A copper comb that shorts two neighbouring terminals needs an insulating head to hold it in their housings and cover it from fingers. From the housings' seat and the middle of their 3.4 mm slot, the comb's spine is 11.2 mm long, 2 mm thick and 0.7 to 3.9 mm up, with two 3.2 mm legs going down at 8 mm pitch through wells 6 mm wide and 2.2 mm deep; the slot is 16 mm long, centred 0.2 mm to one side of the comb, and the next comb's head follows directly. Each housing's front slot wall springs at one end and has a groove 0.5 mm deep, 2.7 to 3.9 mm up, while behind the slot the 4.8 mm wide lever stems come within 1.9 mm of its middle, in tracks whose mouths are 6.1 mm wide at 1.4 mm up and widen above. Switch blades drag each leg with an estimated 12 N, 7.4 mm below the seat; use is indoors at pollution degree 3, flame class V-0, and 60,000 are needed a year, three per block.

The head is PA6 V0 moulded over the comb, which fixes the copper without a second fastening and meets the flame class. The body is 15.6 × 3.3 × 4.6 mm. It leaves 0.1 mm of play in the slot and 0.65 mm of plastic on each face of the spine.

The blades try to tip the comb with 12 × 7.4 = 89 N mm a leg. The close fit in the slot resists this, and two beads keep the head down. Each bead is 3 mm long and stands 0.5 mm out, at the springing end of a housing's wall, where the wall can give. Its lower slope is long, for pushing in, and its upper slope is steeper, for holding.

Two feet, 5.8 mm wide and 2.1 mm deep, surround the legs in the wells. A surface path to the next comb must go up one foot and down another, which adds 2 × 2.1 = 4.2 mm.

Pairs of ribs behind the body guide it into the lever tracks. They are 0.4 mm thick and stand 5.1 mm apart, so the 4.8 mm stems pass between them with 0.15 mm a side. Each pair is 5.1 + 2 × 0.4 = 5.9 mm over its outer faces, which leaves 0.1 mm a side in the 6.1 mm mouths. Ribs 0.6 mm thick and 4.9 mm apart would measure 6.1 mm and have no play there. Thinning those only on their outer faces would leave the stems 0.05 mm a side, less than the 0.1 mm by which the head can then shift.

CAD program (CadQuery, mm):

```python
"""Shorting head.

The housings' seat is at z = 39.4 and the middle of their slot at y = -10.3; x = 0 is the comb's middle, and y runs toward the levers.
"""

import cadquery as cq

FRONT, REAR = -1, 1  # here the signs of the two legs along x
SIDES = (FRONT, REAR)
UP = (True, True, False)
PITCH = 8
BACK = -4.2
MIDDLE = BACK + PITCH / 2
MOUTH_W = 6
BAR_T = 2
TONGUE_W = 3.2
STEM_W = 4.8
SHORT_Y, SHORT_T, SHORT_W, SHORT_SEAT, SHORT_TOP = -10.3, 3.4, 15.6, 39.4, 44
SHORT_SPINE, SHORT_WELL, RIB_Z = (40.1, 43.3), 37.2, 40.8
BEAD = [(0, 43.3), (-0.5, 42.9), (0, 42.1)]
BEAD_L = 3


def make_shorting_comb():
    """Upright part of the comb: the spine and the tongues below it."""
    spine = cq.Workplane("XY", origin=(0, SHORT_Y, SHORT_SPINE[0])).box(
        PITCH + TONGUE_W, BAR_T, SHORT_SPINE[1] - SHORT_SPINE[0], centered=UP
    )
    tongues = (
        cq.Workplane("XY", origin=(0, SHORT_Y, SHORT_WELL))
        .rarray(PITCH, 1, 2, 1)
        .box(TONGUE_W, BAR_T, SHORT_SPINE[0] - SHORT_WELL, centered=UP)
    )
    return spine.union(tongues)


near, far = SHORT_Y - SHORT_T / 2 + 0.05, SHORT_Y + SHORT_T / 2 - 0.05
head = cq.Workplane("XY", origin=(MIDDLE, SHORT_Y, SHORT_SEAT)).box(
    SHORT_W, far - near, SHORT_TOP - SHORT_SEAT, centered=UP
)
for x in (0, PITCH):  # a bead under the free end of each sprung wall
    bead = (
        cq.Workplane("YZ", origin=(MIDDLE - SHORT_W / 2 + x, near, 0))
        .polyline(BEAD)
        .close()
        .extrude(BEAD_L)
    )
    head = head.union(bead)

# feet lengthen the creepage to the next jumper
feet = (
    cq.Workplane("XY", origin=(0, SHORT_Y, SHORT_WELL + 0.1))
    .rarray(PITCH, 1, 2, 1)
    .box(MOUTH_W - 0.2, far - near, SHORT_SEAT - SHORT_WELL, centered=UP)
)

# ribs that guide it into the tracks, with play to the mouths outside and the levers' stems inside
ribs = (
    cq.Workplane("XY", origin=(0, far + 0.8, RIB_Z))
    .pushPoints([(side * PITCH / 2 + edge * (STEM_W + 0.7) / 2, 0) for side in SIDES for edge in (-1, 1)])
    .box(0.4, 2, 2.9, centered=UP)
    .edges("|Z and >Y")
    .chamfer(0.1)
)

result = head.union(feet).union(ribs).cut(make_shorting_comb())
```
